Design the rod that joins an eccentric of 3 mm throw to the diaphragm of a small pump, 6,000 a year, running at 1,400 rpm with 2 bar on an effective diameter of 58 mm and rocking 2.6° each way. From the axis of its ball bearing (42 mm outside, 9 mm wide, running up to 60 K warm), a retainer's 31.9 mm spigot seats on metal at 65 mm, the diaphragm's underside lies at 66 mm, and an M5 screw comes down the centre line to 54.2 mm; at the top of the stroke the pump head's wall slopes from 0.6 mm above the clamped diaphragm's top at 24.6 mm radius to 3 mm below it at 35.4 mm. The bearing end is lowered through a 51 mm bore and has 7 mm free to each side of the bearing's middle, while the diaphragm end works in a 68.8 mm opening.

The rod carries 0.2 × π/4 × 58² = 528 N. Die-cast aluminium gives the ribbed shank directly, and only the eye and top are machined. A 3.5 mm web with a 2.75 mm rib on each face has about 76 mm² at its narrowest, so the direct stress is 528 / 76 = 7 MPa.

The eye is 49 mm across, to pass the 51 mm bore, and 12 mm wide, which leaves 1 mm to each side. Its seat is 41.96 mm, 0.04 mm tight. Heat takes 10 × 10⁻⁶ × 42 × 60 = 0.025 mm of that, which leaves 0.015 mm at nominal size. But a seat cut 0.008 mm wide, as its JS6 tolerance allows, and a bearing 0.011 mm under size start only 0.04 − 0.008 − 0.011 = 0.021 mm tight and run 0.004 mm loose. The fit alone therefore doesn't hold every bearing, and each must also be bonded into its seat with a retaining compound rated for 150 °C. A lip stops it on one side.

The top is a 58 mm disc whose edge slopes down by 2 mm from a bend rounded to 8 mm. A flat disc would press the diaphragm over 0.8 mm into the sloping head at its edge. A recess 32 mm wide and 1 mm deep seats the spigot, and the M5 thread below runs in a 10 mm boss.

The part in FreeCAD (millimetres):

```python
"""Connecting rod. The bearing goes in from +y, against a lip."""

import math

import FreeCAD as App
import Part
from FreeCAD import Vector

LEFT, RIGHT = -1, 1
SIDES = (LEFT, RIGHT)
STOCK = 0.5  # on the machined faces of die castings
ROOT_R = 0.8  # in their inside corners, drawn only at the feet of ribs and at the rods' eyes
NECK_TOP = 66
BEARING_D = 42
BEARING_W = 9
SEAT_D = BEARING_D - 0.04  # shrunk on: 60 K of running heat takes 0.025 of this; cold, the thin eye closes the race by a third of it
EYE_D, EYE_W, EYE_LIP_D, ROD_WEB = 49, 12, 39, 3.5
PLATE_R, PLATE_DROP, SPIGOT_D, SPIGOT_DEPTH, ROD_TAP = 29, 2, 32, 1, (13.5, 16)  # top of the rod
ROD_CROWN = [(0, 0), (24, 0, 8), (PLATE_R, -PLATE_DROP)]  # the diaphragm rolls on it, clear of the head as the rod rocks


def rounded(*points):
    """A face in the xz plane; a third number rounds that corner."""
    corners = [Vector(x, 0, z) for x, z, *_ in points]
    stops = []  # where each corner begins, its middle and where it ends
    for i, (x, z, *radius) in enumerate(points):
        corner = corners[i]
        if not radius:
            stops.append((corner, None, corner))
            continue
        r = radius[0]
        back = (corners[i - 1] - corner).normalize()
        ahead = (corners[(i + 1) % len(corners)] - corner).normalize()
        half = back.getAngle(ahead) / 2
        reach = r / math.tan(half)
        middle = corner + (back + ahead).normalize() * (r / math.sin(half) - r)
        stops.append((corner + back * reach, middle, corner + ahead * reach))
    edges = []
    for i, (start, middle, end) in enumerate(stops):
        edges.append(Part.LineSegment(stops[i - 1][2], start).toShape())
        if middle is not None:
            edges.append(Part.Arc(start, middle, end).toShape())
    return Part.Face(Part.Wire(edges))


def raised(points, height):
    return [(r, z + height, *radius) for r, z, *radius in points]


def turned(*points):
    """Revolves an outline of (radius, z) about z."""
    return rounded(*points).revolve(Vector(0, 0, 0), Vector(0, 0, 1), 360)


def tapped(d, core, depth, drilled):
    """A tapped hole that runs down from the origin."""
    return turned((0, 0), (d / 2, 0), (d / 2, -depth), (core / 2, -depth), (core / 2, -drilled), (0, -drilled - 0.3 * core))


def rib(length, height, root, tip):
    """A drafted rib along x with rounded foot and crest, standing on the xy plane."""
    half = [(root / 2 + 1, -0.5), (root / 2 + 1, 0), (root / 2, 0, ROOT_R), (tip / 2, height, 0.5)]
    section = rounded(*half, *[(-y, *rest) for y, *rest in reversed(half)])
    section.Placement = App.Placement(Vector(-length / 2, 0, 0), App.Rotation(Vector(0, 0, 1), 90))
    return section.extrude(Vector(length, 0, 0))


def inset(points, distance, y):
    """A counterclockwise outline of (x, z), moved in by a distance, at y."""
    corners = [Vector(x, 0, z) for x, z in points]
    moved = []
    for i, corner in enumerate(corners):
        before = (corner - corners[i - 1]).normalize()
        after = (corners[(i + 1) % len(corners)] - corner).normalize()
        n1, n2 = Vector(-before.z, 0, before.x), Vector(-after.z, 0, after.x)
        moved.append(corner + (n1 + n2) * (distance / (1 + n1.dot(n2))) + Vector(0, y, 0))
    return Part.makePolygon(moved + moved[:1])


def rear(x, y, z):
    return App.Placement(Vector(x, y, z), App.Rotation(Vector(1, 0, 0), -90))


def half_turn(side):
    """What is on the left is the right one turned round."""
    return App.Placement(Vector(0, 0, 0), App.Rotation(Vector(0, 0, 1), 90 - 90 * side))


def placed(shape, placement):
    return shape.transformed(placement.toMatrix())


def eye_core():
    lip, seat, floor = EYE_LIP_D / 2, BEARING_D / 2 - STOCK, STOCK - BEARING_W / 2
    core = turned((0, -EYE_W / 2), (lip, -EYE_W / 2), (lip + 0.2, floor), (seat - 0.25, floor), (seat + 0.25, EYE_W / 2), (0, EYE_W / 2))
    return placed(core, rear(0, 0, 0))


def rod_casting():
    # web
    outline = [(-11, 20), (11, 20), (8, 48), (17, NECK_TOP - 3), (-17, NECK_TOP - 3), (-8, 48)]
    draft = ROD_WEB / 2 * math.tan(math.radians(3))
    sections = [inset(outline, draft, -ROD_WEB / 2), inset(outline, 0, 0), inset(outline, draft, ROD_WEB / 2)]
    casting = Part.makeLoft(sections, True, True)

    upright = App.Placement(Vector(0, 0, 0), App.Rotation(Vector(0, 0, 1), 90))
    ribs = [placed(rib(28, 2.75, 3.4, 3.1), half_turn(side) * rear(0, ROD_WEB / 2, 35) * upright) for side in SIDES]
    casting = casting.multiFuse(ribs).removeSplitter()

    # eye, drafted both ways from its middle
    rim = EYE_D / 2 - EYE_W / 2 * math.tan(math.radians(2))
    eye = turned((0, -EYE_W / 2), (rim, -EYE_W / 2), (EYE_D / 2, 0), (rim, EYE_W / 2), (0, EYE_W / 2))
    casting = casting.fuse(placed(eye, rear(0, 0, 0))).removeSplitter()

    # where the web and its ribs run into the eye
    roots = [e for e in casting.Edges if e.BoundBox.ZMin > 20 and e.BoundBox.ZMax < EYE_D / 2 + 0.5]
    casting = casting.makeFillet(ROOT_R, roots)

    head = turned(*raised(ROD_CROWN, STOCK), (PLATE_R, -3.2), (9, -5.5, 3), (5, -8, 3), (5, -19), (3.5, -21), (0, -21))
    casting = casting.fuse(head.translated(Vector(0, 0, NECK_TOP))).removeSplitter()
    spigot = turned((0, 0), (SPIGOT_D / 2 - 0.4, 0), (SPIGOT_D / 2 - 0.6, -SPIGOT_DEPTH), (1.8, -SPIGOT_DEPTH), (1.3, -12), (0, -12))
    casting = casting.cut(spigot.translated(Vector(0, 0, NECK_TOP + STOCK)))
    return casting.cut(eye_core())


seat, mouth = SEAT_D / 2, EYE_W / 2
part = rod_casting()
bore = turned((0, -BEARING_W / 2), (seat, -BEARING_W / 2), (seat, mouth - 0.5), (seat + 0.5, mouth), (0, mouth))
part = part.cut(placed(bore, rear(0, 0, 0)))

top = Vector(0, 0, NECK_TOP)
part = part.cut(turned(*ROD_CROWN, (PLATE_R + 1, 1), (0, 1)).translated(top))
part = part.cut(Part.makeCylinder(SPIGOT_D / 2, SPIGOT_DEPTH, Vector(0, 0, NECK_TOP - SPIGOT_DEPTH)))
part = part.cut(tapped(5, 4.2, *ROD_TAP).translated(top))

result = part.removeSplitter()
Part.show(result)
```
